Design the end piece that joins a robot's upper arm tube to its elbow joint. From the joint's port face as datum, the port has an 88 mm bore, 4.5 mm deep, whose 1.35 mm chamfer holds an O-ring of 1 mm cord that seals against the piece, and a 116 mm rim. Eight M5 x 20 hexagon screws with 10 mm washers already stand in it on a 101 mm circle, the first 22.5° from a radial key 4 mm wide and 8 mm long, which stands 1.9 mm proud. An open spanner must reach their heads from the side. A rubber band 1.5 mm thick later covers the first 19 mm, flush with the rim. The tube is 108 mm outside, bored 101 mm for 31 mm, and begins 125 mm from the port; two 5 mm pins, opposite each other and 90° from the key, secure it 15 mm further on. An emergency stop bends the arm with at most 555 Nm. Leads run through the middle. The yearly need is 1,000.

Both ends are round, but the hollow between them is wider than either mouth, so turning from solid would waste metal and could hardly reach it. The piece is gravity die cast in A356 round a core, with walls of about 5 mm; only its ends are turned.

At the port a pilot of 87.88 mm centres it. Eight keyholes open to the rim pass over the standing screws, and a 9° turn brings the slots under their washers. Seats 0.3 mm deep then keep it from turning back. Behind the flange a groove 6.7 mm wide gives the spanner room.

At the other end a 30 mm spigot, 100.9 mm across, leaves 0.05 mm a side for adhesive and has two reamed pin holes. This is the weakest ring: 555 Nm gives about 19 MPa across the section at the pin holes and, since a round hole triples the stress beside it, about 55 MPa at their edges, still below the yield of A356. Casting walls and stiffness set the thickness.

The part in CadQuery (millimetres):

```python
"""Upper arm socket."""

from math import cos, radians, sin

import cadquery as cq

CLEARANCE = {2: 2.4, 3: 3.4, 4: 4.5, 5: 5.5, 6: 6.6, 10: 11}
HEX_HEAD = {3: (5.5, 2), 5: (8, 3.5), 6: (10, 4)}  # ISO 4017: across flats, height
WASHER = {3: (7, 0.5), 5: (10, 1), 6: (12, 1.6)}  # ISO 10644, captive: diameter, thickness
TWIST, ENTRY_PLAY = 9, 0.4  # a flange goes on over its screws' heads and is turned home by so many degrees
HEAD_SINK, SEAT_PLAY = 0.3, 0.3  # each washer then sinks into a seat, so that the flange cannot turn back
KEY_PLAY, KEY_END_PLAY = 0.02, 0.4  # in the flange's slot: across, along
PILOT_LENGTH = 4
PORT_PLAY = 0.06
LEAD_IN = 0.5

# medium joint module
flange_r = 58
band_wall = 1.5
link_band = (19, 57.5)  # length and far radius of the band at a link's end
flange_t = 11
bolt = (5, 20, 8)  # diameter, length, count
bolt_r = 50.5
key = (4, 8)  # DIN 6885 A, lying along the radius on the bolt circle: width, length
pilot_r = 44

BAND_SEAT = 2
SOCKET_SKIN = ((56.4, 65), (55.5, 125))
UPPER_TUBE = (108, 4)
SPIGOT_LENGTH = 30
SPIGOT_GAP = 0.05
TUBE_SEAT = 0.5
LINK_PIN = (5, 10)


def polar(r, angle):
    return r * cos(radians(angle)), r * sin(radians(angle))


def seat(z):
    """The band's seat on a link's end, z from the flange's face."""
    length, far = link_band
    return flange_r + (far - flange_r) * z / length - band_wall, z


def curved_slot(width, start, t):
    """From a screw's place to its keyhole's wide end."""
    inner, outer = bolt_r - width / 2, bolt_r + width / 2
    middle, end = start + TWIST / 2, start + TWIST
    return (
        cq.Workplane("XY")
        .moveTo(*polar(outer, start))
        .threePointArc(polar(outer, middle), polar(outer, end))
        .tangentArcPoint(polar(inner, end), relative=False)
        .threePointArc(polar(inner, middle), polar(inner, start))
        .tangentArcPoint(polar(outer, start), relative=False)
        .close()
        .extrude(t)
    )


d, _, count = bolt
length = link_band[0]
end = SOCKET_SKIN[-1][1]
top = end + SPIGOT_LENGTH
link_flange_t = flange_t - WASHER[d][1] + HEAD_SINK
neck_r = bolt_r - 0.7 * HEX_HEAD[d][0]  # the bottom of the groove in which a link's screw heads lie
bore = neck_r - 7
pilot = pilot_r - PORT_PLAY
spigot = UPPER_TUBE[0] / 2 - UPPER_TUBE[1] + TUBE_SEAT - SPIGOT_GAP  # the end that is bonded into an arm tube
spigot_bore = UPPER_TUBE[0] / 2 - UPPER_TUBE[1] - 4
(waist_r, waist_z), (end_r, _) = SOCKET_SKIN

# Pilot, flange, spanner groove and band seat at the end of a link; the flange's face is at 0.
piece = (
    cq.Workplane("XZ")
    .polyline([
        (bore, -PILOT_LENGTH), (pilot - LEAD_IN, -PILOT_LENGTH), (pilot, -PILOT_LENGTH + LEAD_IN), (pilot, 0),
        seat(0), seat(link_flange_t), (neck_r, link_flange_t), (neck_r, length - BAND_SEAT),
        seat(length - BAND_SEAT), seat(length), link_band[::-1],
    ])
    .spline(SOCKET_SKIN, includeCurrent=True)
    .lineTo(spigot, end)
    .lineTo(spigot, top - 1)
    .lineTo(spigot - 1, top)
    .lineTo(spigot_bore, top)
    .lineTo(spigot_bore, end - 5)
    .lineTo(end_r - 5, end - 12)
    .lineTo(waist_r - 5, waist_z)
    .lineTo(waist_r - 4, 32)
    .lineTo(bore, 21)
    .close()
    .revolve(360, (0, 0), (0, 1))
)

# Keyholes whose wide ends, open to the rim, pass the screws' washers.
entry_width = WASHER[d][0] + ENTRY_PLAY
entries = (
    cq.Workplane("XY")
    .polarArray(bolt_r + 10, 180 / count + TWIST, 360, count)
    .slot2D(20 + entry_width, entry_width)
    .extrude(link_flange_t)
)
piece = piece.cut(entries)
for k in range(count):
    piece = piece.cut(curved_slot(CLEARANCE[d], 360 * (k + 0.5) / count, link_flange_t))

# the key's slot, whose end clocks the flange
key_width, key_length = key
key_travel = (key_length + KEY_END_PLAY - key_width - KEY_PLAY) / 2
inner, outer = bolt_r - key_travel, bolt_r + key_travel  # where the centres of the key's round ends run
pocket = (
    cq.Workplane("XY")
    .moveTo(inner, 0)
    .lineTo(outer, 0)
    .threePointArc(polar(outer, TWIST / 2), polar(outer, TWIST))
    .lineTo(*polar(inner, TWIST))
    .threePointArc(polar(inner, TWIST / 2), (inner, 0))
    .close()
    .offset2D((key_width + KEY_PLAY) / 2)
    .extrude(key_width / 2 + 0.1)
)
piece = piece.cut(pocket)

# washer seats
seats = (
    cq.Workplane("XY", origin=(0, 0, link_flange_t - HEAD_SINK))
    .polarArray(bolt_r, 180 / count, 360, count)
    .circle((WASHER[d][0] + SEAT_PLAY) / 2)
    .extrude(2 * HEAD_SINK)
)
piece = piece.cut(seats)

# Two cross pins, pressed into each spigot alone, back up the bond.
pins = (
    cq.Workplane("XZ", origin=(0, 0, end + SPIGOT_LENGTH / 2))
    .circle(LINK_PIN[0] / 2)
    .extrude(UPPER_TUBE[0] / 2, both=True)
)
piece = piece.cut(pins)

result = piece
```
